- Barrel round the roll drive in a robot's forearm; it is also the forearm's structure.
- Datum: the front face of the output bearing, z = 0. The motor lies toward -z.
- Bearing: outer ring 65 x 10, standing 2 out of the barrel. Its cap is 82 across, with eight M3 on a 73 circle.
- The turning link in front covers the cap with an 84 mm pocket and ends at z = -7.
- Gear ring: 70 x 7.5, seated at z = -34.3, with twelve M3 on a 62 circle. The cup before it needs a bore of 54.
- Motor: 81 across, against a shoulder at z = -41.8, with six M3 on a 75 circle that reach 9.7 deep.
- Bracket behind, at z = -93: eight M3 and two 3 mm dowels on an 87 circle. The motor's tail runs on into it.
- Peak torque 82 N m, in twist or in bending. One per arm, 30 a year.

Bearing, gear ring and motor must share one axis, so this is a turned part in 6061-T6, bored in line and then drilled.

Only the ends need thickness. Behind, a ring 100 across leaves 5 mm of metal outside the M3 threads. In front there is a second ring of 100, and then a nose of 82 that enters the next link's pocket. The front ring stops at z = -8, 1 mm short of that link.

Between the rings the outside drops to 93, which saves about 160 g. Inside, the barrel is undercut to 88 before and behind the gear; behind it, that leaves a wall of 2.5 mm. In bending, the worse case, it sees 82 000 / (π × 45.25² × 2.5) = 5.1 MPa, so it could be thinner still, but turning and handling set the limit.

The rear screws hold by friction: 8 × 3000 × 0.15 × 0.0435 = 157 N m against 82. The dowels only fix the bracket's place and angle, as no spigot centres it.

The model, in build123d:

```python
"""Forearm housing."""

from types import SimpleNamespace
from build123d import *

CAP_PILOT = 2  # the outer ring stands this far out of its housing, and centres the cap
LEAD = 0.5  # lead-in chamfer
PITCH = {2: 0.4, 2.5: 0.45, 3: 0.5, 4: 0.7, 5: 0.8, 6: 1}
HEAD = {2: (3.8, 2), 2.5: (4.5, 2.5), 3: (5.5, 3), 4: (7, 4), 5: (8.5, 5), 6: (10, 6)}  # ISO 4762: across, high
DOWEL = 3
DOWEL_L = 10
PIN_FIT = 0.02  # a pin's hole is this much smaller where it is pressed in, and larger where it slides
DOWEL_SEAT = DOWEL - PIN_FIT
JOURNAL = 17
BALL_B = 5
SHAFT_SEAL = (JOURNAL, 23, 3)
ORING_ROOM = 0.8
DISC_T = 3
RING_PILOT = 1.3  # the hub's spigot and pins reach this far into the boss ring
END_PLATE_T = 5.5
REAR_BOSS_H = 3
BRAKE_L = 13
MAGNET_T = 5
MAGNET_SET = 3
SENSOR_H = 0.9
SENSOR_GAP = 0.4
BOARD_T = 1.6
SPACER_L = 7
LINK_BOLTS, CASE_BOLTS, SPLINE_BOLTS = 8, 6, 12
HALF_STEP = 180 / LINK_BOLTS
SPLINE_START = 180 / SPLINE_BOLTS


def drive_sizes(**given):
    """One size of drive. z = 0 is the output bearing's front face, and the motor lies below it."""
    s = SimpleNamespace(**given)
    s.overhang = (s.motor_l - s.stack) / 2
    s.boss_t = round(0.084 * s.teeth_d, 1)
    s.z_boss = -s.bearing_b - DISC_T
    s.z_pin = s.z_boss - s.boss_t - RING_PILOT
    s.z_seat = s.z_boss - s.cup_l
    s.relief = (s.z_seat + s.spline_screw - s.spline_w + 4 * PITCH[s.spline_m] + 2.5, -s.bearing_b - 3)  # undercut that lightens a housing
    s.z_case = s.z_seat - s.spline_w
    s.z_seal = s.z_case - ORING_ROOM
    s.z_ball = s.z_seal - SHAFT_SEAL[2]
    s.z_wall = s.z_ball - BALL_B
    s.z_stack = s.z_wall - 1 - s.overhang
    s.z_plate = s.z_stack - s.stack - s.overhang - 1
    s.z_rear = s.z_plate + REAR_BOSS_H
    s.z_brake = s.z_plate - END_PLATE_T
    s.z_hub = s.z_brake - LEAD
    s.z_back = s.z_brake - BRAKE_L
    s.z_board = s.z_back - SPACER_L
    s.z_end = s.z_board + SENSOR_H + SENSOR_GAP
    s.z_magnet = s.z_board - BOARD_T - SENSOR_H - SENSOR_GAP
    s.z_tube = s.z_magnet - MAGNET_T
    s.z_access = s.z_magnet - MAGNET_SET
    s.earth_r = s.case_pcd / 2 - 2
    return s


MEDIUM = drive_sizes(  # J3 to J5, strain wave size 20
    name="Medium", bearing_d=40, bearing_od=65, bearing_b=10, rollers_d=52, roller=3.8, cup_room=54,
    spline_d=70, spline_w=7.5, spline_pcd=62, spline_m=3, spline_screw=12, teeth_d=50.8, cup_l=21.3,
    boss_d=32, boss_bore=16, boss_pcd=24, boss_m=3, boss_screw=35, ring_t=1.5, oring=52,
    motor_d=60, stack=10, motor_l=19, gap_d=43, rotor_bore=33, rim=1.8, case_d=81, case_pcd=75, case_screw=45, plug_r=35,
    hub_d=48, hub_h=7.5, hub_top=7.5, tube_top=3.5, seal_od=56, cap_d=82, cap_h=5, cap_pcd=73, cap_bolts=8, cap_m=3, cap_screw=10)
CASE_FRONT = 6.5
NOSE = 8
REAR_PCD = 87
HOUSING_L = 85
FOREARM_D, FOREARM_WAIST, FOREARM_RINGS = 100, 93, (13.5, 12.5)  # rings: front, rear
DOWN = (Align.CENTER, Align.CENTER, Align.MAX)


def outline(*corners):
    """Half section as (radius, z), from corners (diameter, z) or (diameter, z, chamfer)."""
    points, out = [Vector(c[0] / 2, c[1]) for c in corners], []
    for k, corner in enumerate(corners):
        here = points[k]
        ends = [here + (points[j % len(points)] - here).normalized() * corner[2] for j in (k - 1, k + 1)] if len(corner) > 2 else [here]
        out += [(round(p.X, 4), round(p.Y, 4)) for p in ends]
    return out


def section(points, plane=Plane.XZ):
    with BuildSketch(plane) as sketch:
        with BuildLine():
            Polyline(*points, close=True)
        make_face()
    return sketch.sketch


def under(z):
    return Plane((0, 0, z), x_dir=(1, 0, 0), z_dir=(0, 0, -1))


def bore(d, depth):
    """A hole into the face at the current locations."""
    Cylinder(d / 2, depth, align=DOWN, mode=Mode.SUBTRACT)


def tapped(m, screw_in):
    """A blind thread for a screw that enters so far, with room for the tap's lead."""
    bore(m, screw_in + 2 * PITCH[m])
    bore(m - PITCH[m], screw_in + 4 * PITCH[m])


def gear_bore(s, rear, relief, hollow=None, mouth=None, lip=13):
    """The inside of a joint housing, from the rear face to the front one. relief and hollow are undercuts before and behind the gear."""
    lip, pilot = rear + lip, s.z_case - CASE_FRONT
    back = [(mouth or s.case_d, rear, LEAD), (mouth or s.case_d, lip), (hollow, lip), (hollow, pilot), (s.case_d, pilot)] if hollow else [(s.case_d, rear, LEAD)]
    return [*back, (s.case_d, s.z_case), (s.spline_d, s.z_case, 0.3), (s.spline_d, s.z_seat), (s.cup_room, s.z_seat), (s.cup_room, s.relief[0]), (relief, s.relief[0]),
            (relief, s.relief[1]), (s.cup_room, s.relief[1]), (s.cup_room, -s.bearing_b), (s.bearing_od, -s.bearing_b), (s.bearing_od, -CAP_PILOT, LEAD)]


def gear_threads(s, frame=Location()):
    with Locations(frame):
        with Locations((0, 0, -CAP_PILOT)):
            with PolarLocations(s.cap_pcd / 2, s.cap_bolts):
                tapped(s.cap_m, s.cap_screw - cap_grip(s) - CAP_PILOT)
        with Locations(under(s.z_seat)):
            with PolarLocations(s.spline_pcd / 2, SPLINE_BOLTS, SPLINE_START):
                tapped(s.spline_m, s.spline_screw - s.spline_w)
        with Locations(under(s.z_case)):
            with PolarLocations(s.case_pcd / 2, CASE_BOLTS):
                tapped(3, s.case_screw - (s.z_case - s.z_brake))


def cap_grip(s):
    return s.cap_h - HEAD[s.cap_m][1] - 0.1


def waisted_profile(across, waist, rings):
    end, step = -NOSE - HOUSING_L, (across - waist) / 2
    front, rear = -NOSE - rings[0], end + rings[1]
    return outline(*gear_bore(MEDIUM, end, waist - 5, waist - 5), (MEDIUM.cap_d, -CAP_PILOT, 0.3), (MEDIUM.cap_d, -NOSE), (across, -NOSE, LEAD), (across, front), (waist, front - step),
                   (waist, rear + step), (across, rear), (across, end, LEAD))


def forearm_housing_profile():
    return waisted_profile(FOREARM_D, FOREARM_WAIST, FOREARM_RINGS)


profile = forearm_housing_profile()
pcd = REAR_PCD
m = 3
screw_in = 6
start = HALF_STEP

with BuildPart() as part:
    revolve(section(profile), Axis.Z)
    gear_threads(MEDIUM)
    with Locations(under(min(z for r, z in profile))):
        with PolarLocations(pcd / 2, LINK_BOLTS, start):
            tapped(m, screw_in)
        with PolarLocations(pcd / 2, 2, start - HALF_STEP):
            bore(DOWEL_SEAT, DOWEL_L / 2)

result = part.part
```
